- A ring on a loudspeaker's coil tube, to which the necks of cone and spider are glued.
- Datum: front end of the tube, z = 0, rearward negative.
- Tube: 21.7 mm outside. A dome's skirt covers z = 0 to -0.8; vent holes begin at z = -9.6.
- Winding: further back, 22.34 mm outside. The spider is slid on over it from the rear.
- Necks: both of 22.54 mm bore, the cone's at z = -4.1 to -5.4, the spider's at z = -6.2 to -8.2.
- Two winding ends, 0.15 mm thick, come forward along the tube 64 degrees apart and leave outward at z = -5.8.
- Peak force 6.7 N, both ways, at audio frequencies.
- Moving mass counts. 5,000 a year.

The spider's neck has to pass the winding and still fit here, so the collar ends flush with the winding at 22.34 mm. That makes it 0.3 mm thick over 0.02 mm of glue, and leaves 0.1 mm for the bond in each neck.

That bond is thinner than the 0.15 mm wire, so the wires cannot run under the spider's neck. Two slots, 1 mm wide and 3.7 mm long from the rear edge, let them pass through the collar's own thickness and out between the necks.

Card is light, takes glue well and cuts cleanly. The strip is cut with its slots and wrapped on the tube, with a 0.4 mm seam opposite the wires.

At 8.2 mm high it fills the space from the dome's skirt to just short of the vents.

The part in OpenSCAD (millimetres):

```openscad
// Collar. Here z = 0 is its rear edge, which lies at z = -9.0 from the brief's datum; forward is positive in both.

$fn = 96;

GLUE = 0.02; // bond line in what is wound or wrapped
MAGNET_T = 15;
PLATE_T = 4;
BACK_T = 6;
LAND_Z = 29;
SEAT_Z = 7.5;
BOBBIN_BORE = 21.5;
BOBBIN_T = 0.1;
SEAM = 0.4;
COLLAR_T = 0.3;
COLLAR_H = 8.2; // flush with the winding, so that the spider passes over both
COLLAR_SLOT = 1;
LEAD_ANGLE = 32;
CONE_DEPTH = 15.4;
NECK_H = 1.3;
RING_T = 2;
DOME_H = 9;
SKIRT_H = 0.8;
DOME_SUNK = 2.3;
SPIDER_NECK = 2;
PLATE_Z = BACK_T + MAGNET_T;
FRAME_Z = PLATE_Z + PLATE_T;
CONE_Z = FRAME_Z + LAND_Z - RING_T;
SPIDER_Z = FRAME_Z + SEAT_Z;
CAP_Z = CONE_Z - DOME_SUNK - DOME_H;
COLLAR_Z = CAP_Z - SKIRT_H - COLLAR_H;
END_Z = (SPIDER_Z + SPIDER_NECK + CONE_Z - CONE_DEPTH - NECK_H) / 2;
COLLAR_SLOT_H = END_Z - COLLAR_Z + COLLAR_SLOT / 2;
COIL_R = BOBBIN_BORE / 2 + BOBBIN_T + GLUE;
EPS = 0.01;

// A strip rolled into a tube, with its seam toward -x.
module wrap(radius, thickness, height) {
    linear_extrude(height)
        difference() {
            circle(radius + thickness);
            circle(radius);
            translate([-radius, 0])
                square([radius, SEAM], center = true);
        }
}

// the wire ends are bedded in these slots
module slots() {
    for (angle = [-LEAD_ANGLE, LEAD_ANGLE])
        rotate(angle)
            translate([COIL_R, 0, -EPS])
                linear_extrude(COLLAR_SLOT_H + EPS)
                    square(COLLAR_SLOT, center = true);
}

module collar() {
    difference() {
        wrap(COIL_R, COLLAR_T, COLLAR_H);
        slots();
    }
}

collar();
```
